This is the floor of a welding cart, welded onto a frame of 40 mm tubes. With the pedestal's axis as datum, the frame reaches from 220 mm in front to 1,355 mm behind. It is 714 mm wide as far as 168 mm behind the axis, and widens to 810 mm by 232 mm. A closed 250 mm square column is welded on at the datum. The cooler and the control box have M6 threads in their feet, at x −342 and −162, y 420 and 880, and at x −335 and −95, y 1,100 and 1,300. A gas rack with four 7 mm holes stands at x 82 and 352, y 1,183 and 1,283, and is fitted from above. An earth lead ends at x −25, y 1,295. The welder's 48 kg rolls on over the cross tubes. Make 300 a year.

One plate of 6 mm S235 covers the whole frame. It weighs 58 kg, which is much for a floor, but 6 mm also gives an M6 screw a full diameter of thread. The rack's four screws and the earth screw can then be driven from above, with no nut under the deck.

Cooler and control box bring their own threads, so they get eight plain 7 mm holes, and their screws come from below.

A 10 mm hole at the datum opens into the column. Without it the column would be sealed, and air heated by welding could not get out.

The outline is laser cut to the frame's edge, with 2 mm radii at the corners. Both rims are chamfered by 0.5 mm, as hands and cables pass over them. The threads are drilled and tapped in a jig.

The model, in CadQuery:

```python
"""Deck plate."""

import cadquery as cq

DECK_T = 6
RIM_BREAK = 0.5
NOSE_X, NOSE_Y, STEP_Y0, STEP_Y1, DECK_X, REAR_Y = 357, -220, 168, 232, 405, 1355
DECK_SIDE = [(NOSE_X, NOSE_Y), (NOSE_X, STEP_Y0), (DECK_X, STEP_Y1), (DECK_X, REAR_Y)]
DECK = DECK_SIDE + [(-x, y) for x, y in reversed(DECK_SIDE)]
RACK_X = 217
RACK_Y = 1078
RACK_BOLTS = [(x, y) for x in (-135, 135) for y in (105, 205)]
EARTH_AT = (-25, 1295)
COOLER_AT = (-252, 345)
COOLER_L = 610
CONTROL_AT = (-215, 1200)
COOLER_FOOT_AT = [(x, y) for x in (-90, 90) for y in (75, COOLER_L - 75)]
CONTROL_FOOT_AT = [(x, y) for x in (-120, 120) for y in (-100, 100)]
UNIT_HOLE = 7

DECK_HOLES = [*((RACK_X + x, RACK_Y + y) for x, y in RACK_BOLTS), EARTH_AT]
DECK_FIXINGS = [(x0 + x, y0 + y) for (x0, y0), feet in ((COOLER_AT, COOLER_FOOT_AT), (CONTROL_AT, CONTROL_FOOT_AT)) for x, y in feet]

plate = (
    cq.Workplane("XY")
    .polyline(DECK)
    .close()
    .extrude(DECK_T)
    .edges("|Z")
    .fillet(2)
    .faces("|Z")
    .edges()
    .chamfer(RIM_BREAK)
)

result = (
    plate.faces(">Z")
    .workplane(origin=(0, 0, DECK_T))
    .pushPoints([(0, 0)])
    .hole(10)  # vents the column
    .pushPoints(DECK_FIXINGS)
    .hole(UNIT_HOLE)
    .pushPoints(DECK_HOLES)
    .hole(6)
)
```
